- Job: a roof over the left safety scanner of a driverless truck, against dropped goods and feet.
- Datum: outer face of the chassis side plate x = 0 (outward positive), fork heel y = 0 (nose negative), floor z = 0.
- The side plate begins at y = -165 and runs to the rear. It has two M8 threads at z = 198, at y = -145 and -105. Ahead of it there is only a thin housing skirt, no further out than x = 0, which must not be loaded.
- Scanner head: 60 diameter, axis at x = 31, y = -222, top at z = 158. Nothing may hang into its view.
- The truck's bumper reaches x = 90; stay inside it.
- Load: a foot on the front edge, 300 N.
- 300 a year, replaced by the dealer if bent.

The scanner lies ahead of the only place that can hold a screw, so the guard reaches forward as a cantilever. An angle bent from 4 mm S235 does this with a single fold.

The roof's underside is at z = 165, which clears the scanner by 7 mm. It reaches out to x = 75 and forward to y = -254, just past the scanner's head. Behind the scanner it narrows to 26 mm, since there is nothing to cover there.

The upright leg is 49 mm high at the screws and tapers to 24 mm at the front. It stiffens the part that runs free past the skirt. A foot at the front edge, 89 mm ahead of the side plate, bends this leg with about 17 MPa. At the outer corner it bends the fold more, with about 100 MPa (300 N x 71 mm on 80 x 4). Two 9 mm holes take the M8 screws, so a bent guard is quickly changed.

CAD program (FreeCAD, mm):

```python
"""Left guard."""

import math

import FreeCAD as App
import Part
from FreeCAD import Vector

BODY_X = 345
SEAM_Y = -165
SCANNER_Y = -222
GUARD_Z = 165
GUARD_T = 4
GUARD_X = 420
GUARD_SCREWS = [(-145, 198), (-105, 198)]
CLEAR = {3: 3.4, 4: 4.5, 5: 5.5, 6: 6.6, 8: 9, 10: 11, 12: 13.5}  # ISO 273 medium


def outline(corners):
    """A face through corners (x, y, z) or (x, y, z, fillet radius)."""
    points = [Vector(*c[:3]) for c in corners]
    starts, ends, arcs = [], [], []
    for i, (c, p) in enumerate(zip(corners, points)):
        start, end, arc = p, p, None
        if len(c) > 3:
            back = (points[i - 1] - p).normalize()
            ahead = (points[(i + 1) % len(points)] - p).normalize()
            half = back.getAngle(ahead) / 2
            start = p + back * (c[3] / math.tan(half))
            end = p + ahead * (c[3] / math.tan(half))
            middle = p + (back + ahead).normalize() * (c[3] / math.sin(half) - c[3])
            arc = Part.Arc(start, middle, end).toShape()
        starts.append(start)
        ends.append(end)
        arcs.append(arc)
    edges = []
    for i, arc in enumerate(arcs):
        edges.append(Part.LineSegment(ends[i - 1], starts[i]).toShape())
        if arc:
            edges.append(arc)
    return Part.Face(Part.Wire(edges))


front, rear, top = SCANNER_Y - 32, -88, 214
width = GUARD_X - BODY_X

# The section of the bent sheet
guard = outline([
    (0, rear, top),
    (0, rear, GUARD_Z, 2 * GUARD_T),
    (width, rear, GUARD_Z),
    (width, rear, GUARD_Z + GUARD_T),
    (GUARD_T, rear, GUARD_Z + GUARD_T, GUARD_T),
    (GUARD_T, rear, top),
]).extrude(Vector(0, front - rear, 0))

guard = guard.common(outline([
    (0, rear, 0),
    (0, front, 0),
    (width, front, 0, 14),
    (width, SEAM_Y - 8, 0, 10),
    (26, rear - 30, 0, 10),
    (26, rear, 0, 4),
]).extrude(Vector(0, 0, top)))

guard = guard.cut(outline([
    (0, front, GUARD_Z + 24),
    (0, SEAM_Y, top),
    (0, front, top),
]).extrude(Vector(GUARD_T, 0, 0)))

# Plain clearance holes
for y, z in GUARD_SCREWS:
    guard = guard.cut(Part.makeCylinder(CLEAR[8] / 2, 20, Vector(-10, y, z), Vector(1, 0, 0)))

result = guard.removeSplitter()
Part.show(result)
```
